- The wheel at the end of a pool cleaner's drive shaft, turned by the shaft.
- Datum: the tyre's outer face, measured inward.
- Soft tyre: seat 169.4 mm across, from 2.5 to 23.5 mm, with 12 grooves 4.1 mm wide and 1.05 mm deep at the inner end, 3.7 mm and 0.85 mm at the outer. Its lips reach in to 152 mm diameter.
- Shaft: 6 mm, ending at 8 mm. An 11 mm retaining clip sits at 11 mm; a 2.5 x 20 mm cross pin is centred at 30 mm. It is a slotted spring pin, ISO 8752: its free ends are up to 2.9 mm thick, and it may be 20.5 mm long. The wheel goes on after the pin.
- Shaft bearing: face at 36.5 mm, inner ring 10.2 mm outside, 0.4 mm of end play. Its seat reaches out to 34.4 mm, with a 15.4 mm opening round the shaft.
- Cleaner's body: side at 28.5 mm, with a 28 mm hole for the hub.
- Snap-in cap: 32.4 mm disc with its underside at 3 mm, and two legs 9 mm wide that hook behind a floor at 13.2 mm, at 15.4 mm radius.
- Torque 1.9 N m at a stall. Up to 30 N when set down on the pool deck.
- Sun and pool water.
- Make 60,000 a year.

The torque has to get from a thin steel pin into plastic. Each half of the pin presses with 1.9 N m / (2 x 6.5 mm) = 146 N, a mean of 8 MPa over 7 x 2.5 mm. A slot with 2 mm walls takes it, open inward so that the wheel slides on over the pin. The slot is 3 mm wide and 21.2 mm long, because the pin's free ends are up to 2.9 mm thick and it may be 20.5 mm long. A slot of 2.6 mm, cut to the pin's nominal 2.5 mm, would be 0.3 mm too tight for the wheel to go on. The clip then bears on the floor of the hub's pocket, and the nose stops 0.4 mm short of the bearing, touching only its inner ring.

ASA stands sun and chlorine, and one moulding gives rim, disc and hub. The disc is 2.2 mm thick and dished for stiffness, with three curved ribs 2 mm high on its face. The boss round the slot is cored out from behind to avoid a thick lump.

Twelve ribs on the rim, 0.8 mm high and 4 mm wide at the inner end, 3.6 mm at the outer, drive the tyre. Two windows in the pocket's floor let the cap's hooks through. The shaft's bore is 6.06 mm and straight for 11 mm, and opens slightly beyond that for draft.

CAD program (CadQuery, mm):

```python
"""Single wheel.

z = 0 is the tyre's outer face and z points outward, so depths into the wheel are negative.
LEFT_FACE, WHEEL_PIN_Y and LEFT_BEARING_Y count outward along the shaft, from a point 120 mm inside that face.
"""

import math
import cadquery as cq

TYRE_W = 26
TYRE_LIP = 2.5
RIM_R = 84.7
TYRE_KEYS, KEY_W, KEY_H = 12, 4, 1  # ribs on the rim that drive the tyre
LEFT_FACE = 120
WHEEL_WALL, CAP_R, CAP_T, POCKET_R, POCKET_Z = 2.2, 16.2, 1.8, 15.4, -11
CAP_Z = -1.2
DISH = [(CAP_R + 2, CAP_Z), (25, -2.9), (45, -5), (73.8, -8.3)]  # the wheel's face: radius, depth
SWIRL = [(-50, -57.5, 2.6), (-32, -57.5, 3.6), (-12, -48, 5.4), (3, -32, 6.4), (17.5, -17.5, 6.8), (37, -9.5, 6.2), (55, -11.5, 4.2), (72, -24, 2.6)]  # a rib: x, y, width
SWIRL_H = 2
HUB_R, LEFT_WAIST = 11.8, -19
SHAFT_D, SHAFT_PLAY = 6, 0.03
CROSS_D = 2.5
CROSS_L = 20
SLOT_W, SLOT_L = CROSS_D + 0.5, CROSS_L + 1.2  # the spring pin's free ends are up to 2.9 thick, and it may be 20.5 long
SLOT_WALL = 2
BEARING_W = 6
END_PLAY = 0.4
WHEEL_PIN_Y = 90
LEFT_BEARING_Y = 77.5
PIN_DRAFT, LAND = 0.55, 5.5  # of core pins; a bore that fits is straight for so far each side of its waist


def lean(height, degrees):
    return height * math.tan(math.radians(degrees))


def spun(points, angle=360):
    """A body of revolution about z from (radius, z) corners."""
    return cq.Workplane("XZ").polyline(points).close().revolve(angle, (0, 0, 0), (0, 1, 0))


def prism(center, length, width, z0, z1, draft):
    """A rectangular block that stands at z0 and narrows toward z1 by draft; a negative draft widens it."""
    inset = lean(abs(z1 - z0), draft)
    return (
        cq.Workplane("XY", origin=(*center, z0))
        .rect(length, width)
        .workplane(offset=z1 - z0)
        .rect(length - 2 * inset, width - 2 * inset)
        .loft(ruled=True)
    )


def around(body, count, start=0.0):
    return cq.Workplane("XY").newObject(
        [body.rotate((0, 0, 0), (0, 0, 1), start + k * 360 / count).val() for k in range(count)]
    )


def shaft_bore(z0, waist, z1):
    """The hole for the drive shaft; it opens out for draft beyond the land, and has a lead-in at z0."""
    r = lambda z: SHAFT_D / 2 + SHAFT_PLAY + lean(max(abs(z - waist) - LAND, 0), PIN_DRAFT)
    side = [(r(z), z) for z in (z0 + 0.4, waist - LAND, waist + LAND, z1)]
    return spun([(0, z0), (r(z0) + 0.4, z0), *side, (0, z1)])


def pin_boss(root, tip):
    """The walls round a cross pin's slot, which lies along y."""
    width, length = SLOT_W + 0.1 + 2 * SLOT_WALL, SLOT_L + 2 * SLOT_WALL
    grow = lean(root - tip, 0.6)
    sections = [
        cq.Sketch().rect(width + 2 * g, length + 2 * g).vertices().fillet(2 + g).moved(cq.Location(cq.Vector(0, 0, z)))
        for g, z in ((0, tip), (grow, root))
    ]
    return cq.Workplane("XY").placeSketch(*sections).loft(ruled=True)


def pin_slot(floor, mouth):
    """The slot for a cross pin, open downward, with a lead-in."""
    flare = lean(floor - mouth, 0.6)
    return (
        cq.Workplane("XY", origin=(0, 0, floor))
        .rect(SLOT_W, SLOT_L)
        .workplane(offset=mouth + 0.5 - floor)
        .rect(SLOT_W + 2 * flare, SLOT_L + 2 * flare)
        .workplane(offset=-0.5)
        .rect(SLOT_W + 2 * (flare + 0.4), SLOT_L + 2 * (flare + 0.4))
        .workplane(offset=-5)
        .rect(SLOT_W + 2 * (flare + 0.5), SLOT_L + 2 * (flare + 0.5))
        .loft(ruled=True)
    )


def tyre_keys():
    key = prism((RIM_R + (KEY_H - 1.2) / 2, 0), KEY_H + 1.2, KEY_W, TYRE_LIP - TYRE_W, -TYRE_LIP, 0.55)
    return around(key, TYRE_KEYS, 180 / TYRE_KEYS)


def dish_depth(radius):
    (r0, z0), (r1, z1) = next(((a, b) for a, b in zip(DISH, DISH[1:]) if radius <= b[0]), DISH[-2:])
    return z0 + (z1 - z0) * (radius - r0) / (r1 - r0)


def swirl_rib():
    sections = []
    for k, (x, y, width) in enumerate(SWIRL):
        a, b = SWIRL[max(k - 1, 0)], SWIRL[min(k + 1, len(SWIRL) - 1)]
        side = cq.Vector(a[1] - b[1], b[0] - a[0], 0).normalized()
        foot = cq.Vector(x, y, dish_depth(math.hypot(x, y)))
        corners = [(-width / 2 - 0.5, -1.2), (width / 2 + 0.5, -1.2), (width / 2 - 0.7, SWIRL_H), (-width / 2 + 0.7, SWIRL_H)]
        sections.append(cq.Wire.makePolygon([foot + side * u + cq.Vector(0, 0, h) for u, h in corners], close=True))
    reach = DISH[-1][0] + 1.5
    limit = spun([(0, -20), (reach, -20), (reach, 0), (0, 0)])
    return cq.Workplane(obj=cq.Solid.makeLoft(sections)).intersect(limit)


def cap_windows():
    """Two windows in the floor of the hubcap's pocket."""
    r0, r1, z0, z1 = HUB_R + 0.9, POCKET_R + 1, POCKET_Z - 4, POCKET_Z + 1
    window = spun([(r0, z1), (r1, z1), (r1, z0), (r0, z0)], 56)
    pocket = spun([(0, z1), (POCKET_R, z1), (POCKET_R, z0), (0, z0)])
    return around(window.intersect(pocket), 2, -28)


def wheel_disc():
    """The rim, dished face, swirl ribs and the hubcap's pocket."""
    edge, back = DISH[-1], POCKET_Z - WHEEL_WALL
    inner = [(edge[0] + 2, edge[1] - WHEEL_WALL - 0.2), *((r, z - WHEEL_WALL) for r, z in DISH[-2:0:-1]), (POCKET_R + 2.4, CAP_Z - 3.2)]
    pocket = [
        DISH[0],
        (CAP_R + 0.7, CAP_Z),
        (CAP_R + 0.6, CAP_Z - CAP_T),
        (POCKET_R + 0.15, CAP_Z - CAP_T),
        (POCKET_R, POCKET_Z + 1),
        (POCKET_R, POCKET_Z),
        (0, POCKET_Z),
        (0, back),
        (POCKET_R + 2.2, back),
        inner[-1],
    ]
    rim = [
        inner[0],
        (edge[0] + 3.4, -TYRE_LIP - WHEEL_WALL),
        (RIM_R - 2.3, -TYRE_LIP - WHEEL_WALL),
        (RIM_R - 1.9, TYRE_LIP - TYRE_W),
        (RIM_R + 0.2, TYRE_LIP - TYRE_W),
        (RIM_R, -TYRE_LIP),
        (edge[0] + 1.4, -TYRE_LIP),
        edge,
    ]
    return (
        cq.Workplane("XZ")
        .polyline(pocket)
        .spline(inner)
        .polyline(rim)
        .spline(DISH)
        .wire()
        .revolve(360, (0, 0, 0), (0, 1, 0))
        .union(around(swirl_rib(), 3).add(tyre_keys()))
        .cut(cap_windows())
    )


def make_single_wheel():
    top, end = POCKET_Z - 1, LEFT_BEARING_Y + BEARING_W + END_PLAY - LEFT_FACE
    mouth, floor = end + 3, WHEEL_PIN_Y + CROSS_D / 2 + 0.6 - LEFT_FACE
    hub = spun([(0, top), (6, top), (5.7, end + 1.5), (4.7, end), (0, end)])
    gusset = (
        cq.Workplane("XZ")
        .polyline([(4, top), (HUB_R + 0.5, top), (4, mouth)])
        .close()
        .extrude(1.2, both=True)
        .intersect(prism((13.5, 0), 23, 1.4, end, top, -0.75))
    )
    core = prism((0, (5.9 + SLOT_L / 2) / 2), SLOT_W, SLOT_L / 2 - 5.9, floor, POCKET_Z - WHEEL_WALL, 0.6)
    return (
        wheel_disc()
        .union(hub.add(pin_boss(top, mouth)))
        .union(around(gusset, 2))  # gussets
        .cut(shaft_bore(end, LEFT_WAIST, top + 2).add(pin_slot(floor, mouth)))
        .cut(around(core, 2))  # cores out the pin's boss
    )


result = make_single_wheel()
```
